- Hand lever for a small chuck. Two are supplied: one holds the chuck's body while the other turns its scroll ring.
- Both chuck parts are 65 mm across and have radial holes, 5.1 mm in diameter and 9 mm deep, so a bar's inner end stops 23.5 mm from the chuck's axis.
- Gripping work takes 6.7 N m on the scroll, with a hand's push of no more than about 70 N.
- Screwing the chuck tight on its nose takes 10 N m, with one bar in the body. This is the worst load, and the bar must not stay bent.
- It is pushed in and pulled out by oily fingers many times a day, and lies loose on the bench in between.
- 2,000 a year.

Gripping sets the length. For 6.7 N m at 70 N, the hand must push 6.7 / 70 = 0.096 m from the chuck's axis. The bar starts 23.5 mm out, so it needs 72 mm to get there. I make it 80 mm, to leave the fingers something to hold beyond that point.

It is 5 mm across, to slip easily into the 5.1 mm holes. Tightening the chuck with 10 N m takes 10 / 0.096 = 104 N. Where the bar leaves the chuck, 64 mm from the hand, that bends it with 6.7 N m, and 6,700 / (π x 5³ / 32) gives about 550 MPa. Mild or free-cutting steel would stay bent, so the bar is 42CrMo4, hardened to 46 HRC.

Both ends have a 0.5 mm chamfer and are alike, so either finds the hole. The bar is turned from rod and blackened.

CAD program (OpenSCAD, mm):

```openscad
// Tommy bar.

$fn = 96;

EDGE = 0.5;
BAR_D = 5;
BAR_L = 80;

// A turned rod with chamfered ends.
module rod(d, low, top, edge = EDGE) {
    rotate_extrude()
        polygon([
            [0, low],
            [d / 2 - edge, low],
            [d / 2, low + edge],
            [d / 2, top - edge],
            [d / 2 - edge, top],
            [0, top]
        ]);
}

rod(BAR_D, 0, BAR_L);
```
